- The part stands inside a robot arm's turret and carries the free-turning side of the upper arm.
- Datum: middle of the turret floor's top, x forward, z up; mm.
- Pivot: an M3 screw at (14.3, 23), fixed in the arm and turning in this part.
- Floor, 3 thick, with slots for 3 mm sheet at x 14.1 to 23.4, −20 to −14.4 and −23.4 to −21.6.
- Cross members, 3 thick, with inner faces at x ±23.4. Front slot z 0 to 8.2, rear slot z 0 to 6.
- A servo horn lies on the floor below, from x −6 to 6, up to 2.3 high with its screw.
- The arm's web, 3 thick, sweeps round the pivot from 20° to 140° above level. Its near edge is 9.7 from the axis.
- Load: 12 N at the pivot, in the plane of the arm.
- 3,000 a year; dry classrooms.

The slots call for 3 mm sheet, and the 12 N acts in its plane. Laser-cut acrylic does this without brackets: bearing pressure at the pivot is 12 / (3 × 3) = 1.3 MPa.

Three feet, 2.2 mm long, drop into the floor, and a tab at each end enters a cross member. The part therefore needs no screws of its own.

The pivot hole is 3.2 mm, so the screw turns freely. Round it is a lobe of 7.7 mm radius, which leaves 2 mm to the sweeping web. The lobe holds that radius from 15° to 150°. In front it drops to the front tab; behind, it falls through a hollow neck to the rear edge, 12.4 mm high.

An arch from x −6.3 to 8.4, 3.3 mm high, bridges the horn and clears the head of its screw by 1 mm.

The model, in CadQuery:

```python
"""Centre support, drawn flat: x forward, y up (the datum's z). Its thickness runs from z = 0 toward the turret's right."""

from math import cos, radians, sin
import cadquery as cq

T = 3  # measured for each batch of sheet, which may be 2.8 to 3.2; the slots in floor and cross members follow it
LEAD_IN = 0.4  # at the corners of a tab's end
CLEAR = 3.2  # an M3 screw turns freely
HALF_L = 23.4
SHOULDER = cq.Vector(14.3, 23)
MEMBER_TOP = 12.4
SUPPORT_LOBE = 7.7
SUPPORT_NECK = (-4, 14.3)
SUPPORT_FEET = [(14.1, HALF_L), (-20, -14.4), (-HALF_L, -21.6)]  # 1.4 of floor between the rear two
SUPPORT_FOOT, SUPPORT_FRONT_TAB, SUPPORT_REAR_TAB = 2.2, 8.2, 6
SUPPORT_ARCH = (-6.3, 8.4, 0, 3.3)


def polar(length, angle):
    return cq.Vector(length * cos(radians(angle)), length * sin(radians(angle)))


def arc_middle(start, angle, end):
    """The middle of the arc that leaves start at the given angle and runs to end."""
    return cq.Edge.makeTangentArc(cq.Vector(start), polar(1, angle), cq.Vector(end)).positionAt(0.5)


def tab(root, angle, width, length=T):
    """A tab with a lead-in, standing out from the middle of its root."""
    side = [(0, width / 2), (length - LEAD_IN, width / 2), (length, width / 2 - LEAD_IN)]
    plane = cq.Plane(origin=(*root, 0), xDir=polar(1, angle), normal=(0, 0, 1))
    return cq.Workplane(plane).polyline([(x, -y) for x, y in side] + side[::-1]).close().extrude(T)


brow, nape = SHOULDER + polar(SUPPORT_LOBE, 15), SHOULDER + polar(SUPPORT_LOBE, 150)
front, rear = (HALF_L, SUPPORT_FRONT_TAB), (-HALF_L, MEMBER_TOP)
support = (
    cq.Workplane("XY")
    .moveTo(*rear)
    .lineTo(-HALF_L, 0)
    .lineTo(HALF_L, 0)
    .lineTo(*front)
    .threePointArc(arc_middle(brow, -80, front), brow)
    .threePointArc(SHOULDER + polar(SUPPORT_LOBE, 90), nape)
    .threePointArc(arc_middle(nape, 250, SUPPORT_NECK), SUPPORT_NECK)
    .threePointArc(arc_middle(SUPPORT_NECK, 192, rear), rear)
    .close()
    .moveTo(SHOULDER.x, SHOULDER.y)
    .circle(CLEAR / 2)  # the pivot's head lies on the face at z = 3
    .extrude(T)
)

for start, end in SUPPORT_FEET:
    support = support.union(tab(((start + end) / 2, 0), -90, end - start, SUPPORT_FOOT))
support = support.union(tab((HALF_L, SUPPORT_FRONT_TAB / 2), 0, SUPPORT_FRONT_TAB))
support = support.union(tab((-HALF_L, SUPPORT_REAR_TAB / 2), 180, SUPPORT_REAR_TAB))

x0, x1, y0, y1 = SUPPORT_ARCH
arch = cq.Workplane("XY").moveTo(x0, y0).rect(x1 - x0, y1 - y0, centered=False).extrude(T)
support = support.cut(arch)  # bridges the base horn

result = support
```
